- The fixed core of a fire nozzle. Water leaves through the ring between this part and a sliding sleeve.
- Datum: mouth of the nozzle's barrel; plus is downstream.
- The barrel's bore widens from 70 to 76 mm over its last 8 mm.
- The sleeve's 86 mm bore ends at +2 in the fog setting and at +27 in the jet setting. Its front rim is then at +24 or +49.
- Held only by an M12 rod on the centre line, which ends at +14 and takes a lock nut.
- In the jet setting the ring must pass 80 L/s with no more than 7 bar across it.
- Pressure behind it can reach 12 bar. Grit in the water.
- 100 a year.

The flow fixes the diameter. Inside an 86 mm bore, a 68 mm body leaves 2,177 mm². There 80 L/s runs at 36.7 m/s and takes 6.75 bar.

Upstream, a cone opens from a 20 mm face to 68 mm over 21 mm and turns the water outward. The straight part starts at +11 and runs to +52. In the jet setting it lies beside the sleeve's bore for 16 mm, which lines the water up, and it ends just past the sleeve's rim.

At 12 bar the water pushes it off with 1.2 × 3,632 mm² = 4.4 kN, about 52 MPa in the M12 rod. The thread is 27 mm deep, and the rod fills 24 of it. It is a plain lathe part from 6061 bar, hard anodised against grit.

The part in FreeCAD (millimetres):

```python
"""Baffle. z runs downstream, and the mouth of the nozzle's barrel, the brief's datum, is at z = 290."""

import FreeCAD as App
import Part
from FreeCAD import Vector

PITCH = {3: 0.5, 4: 0.7, 5: 0.8, 6: 1, 8: 1.25, 10: 1.5, 12: 1.75, 16: 2}  # ISO 261 coarse
BAFFLE_AT = 280
BAFFLE_END = 342
BAFFLE_D = 68


def around(items):
    """Each item of a closed chain, with the one before and the one after."""
    items = list(items)
    return zip(items[-1:] + items[:-1], items, items[1:] + items[:1])


def half_section(*steps):
    """Half section of a round piece about Z. Each step is (diameter, z) or (diameter, z, chamfer)."""
    points = []
    for before, here, after in around(steps):
        a, p, b = (Vector(s[0] / 2, 0, s[1]) for s in (before, here, after))
        points += [p + (q - p).normalize() * here[2] for q in (a, b)] if len(here) > 2 else [p]
    return Part.Face(Part.makePolygon(points + points[:1]))


def tap_drill(d, pitch=None):
    return round((d - (pitch or PITCH[d])) * 20) / 20


def blind_thread(d, depth):
    """A blind tapped hole down from the origin, drilled three pitches deeper than its thread."""
    core, floor = tap_drill(d), -depth - 3 * PITCH[d]
    section = half_section((0, 0), (d, 0), (d, -depth), (core, -depth), (core, floor), (0, floor - 0.3 * core))
    return section.revolve(Vector(0, 0, 0), Vector(0, 0, 1), 360)


FLIP = App.Rotation(Vector(1, 0, 0), 180)

baffle = half_section(
    (0, BAFFLE_AT), (20, BAFFLE_AT), (BAFFLE_D, BAFFLE_AT + 21), (BAFFLE_D, BAFFLE_END, 2), (0, BAFFLE_END)
).revolve(Vector(0, 0, 0), Vector(0, 0, 1), 360)
thread = blind_thread(12, 27)
thread.Placement = App.Placement(Vector(0, 0, BAFFLE_AT), FLIP)

result = baffle.cut(thread)
Part.show(result)
```
